A small range sensor has to ride on the front of a camera on a robot's tool, but their screw patterns don't match. From the camera's centreline and top edge, its front face has two M3 threads, 7 mm deep, 22 mm to the right and 10 and 26 mm down. The sensor weighs 70 g, is 40 mm square and 15.5 mm thick at its screws, and is to sit 11 mm left of the centreline and 12 mm down. Its two M3 screws, 20 mm long, pass through it at opposite corners of a 30 mm square: lower left and upper right. They must not touch the camera. Yearly need: 50.

With 70 g to carry, strength is no question; the screws settle the thickness. The sensor's screws stick out 4.5 mm behind it. In a plate 5 mm thick they get nine turns of thread and still end 0.5 mm short of the camera.

The outline is 62 x 44 mm with 4 mm corners. It backs the whole sensor and leaves a strip on the right, where the two camera screws stay in reach with the sensor in place. These pass through 3.4 mm holes.

A flat plate needs no milling: it is laser-cut from 5052 sheet, the two M3 threads are cut in a jig, and tumbling takes off the sharp edges before anodising. Aluminium keeps the weight at the end of the arm small, about 36 g.

CAD program (build123d, mm):

```python
"""Sensor plate. The origin is the middle of its back, on the camera's centreline and 12 mm below the camera's top edge; x runs to the right, y up and z toward the sensor."""

import math
from build123d import *

CLEAR = {3: 3.4, 4: 4.5, 5: 5.5, 6: 6.6, 8: 9, 10: 11}
SENSOR_PLATE = (62, 44, 5)
SENSOR_X = -11
SENSOR_HOLES = 30
SENSOR_PLATE_SCREWS = [(22, -14), (22, 2)]
CUT = Mode.SUBTRACT


def corners(points):
    """A closed outline (r, z) in which a third number breaks that corner by so much."""
    out = []
    for before, here, after in zip(points[-1:] + points[:-1], points, points[1:] + points[:1]):
        if len(here) == 2:
            out.append(tuple(here))
            continue
        for other in (before, after):
            far = math.dist(here[:2], other[:2])
            out.append(tuple(a + (b - a) * here[2] / far for a, b in zip(here[:2], other[:2])))
    return out


def section(points):
    """The half section of a round piece, to revolve about Z."""
    return Face(Wire.make_polygon([(r, 0, z) for r, z in corners(points)]))


def sink(places, steps):
    """Cuts one stepped hole (radius, depth) at each place."""
    tool = Solid.revolve(section([(0, 0.2), (steps[0][0], 0.2), *((r, -deep) for r, deep in steps), (0, -steps[-1][1])]), 360, Axis.Z)
    with Locations(*places):
        add(tool, mode=CUT)


def drilled(places, d, deep):
    sink(places, [(d / 2, deep)])


def sensor_holes(z):
    return [Pos(SENSOR_X + side * SENSOR_HOLES / 2, side * SENSOR_HOLES / 2, z) for side in (-1, 1)]


with BuildPart() as plate:
    with BuildSketch():
        RectangleRounded(*SENSOR_PLATE[:2], 4)
    extrude(amount=SENSOR_PLATE[2])
    drilled([Pos(*at, SENSOR_PLATE[2]) for at in SENSOR_PLATE_SCREWS], CLEAR[3], SENSOR_PLATE[2])
    drilled(sensor_holes(SENSOR_PLATE[2]), 3, SENSOR_PLATE[2])

result = plate.part
```
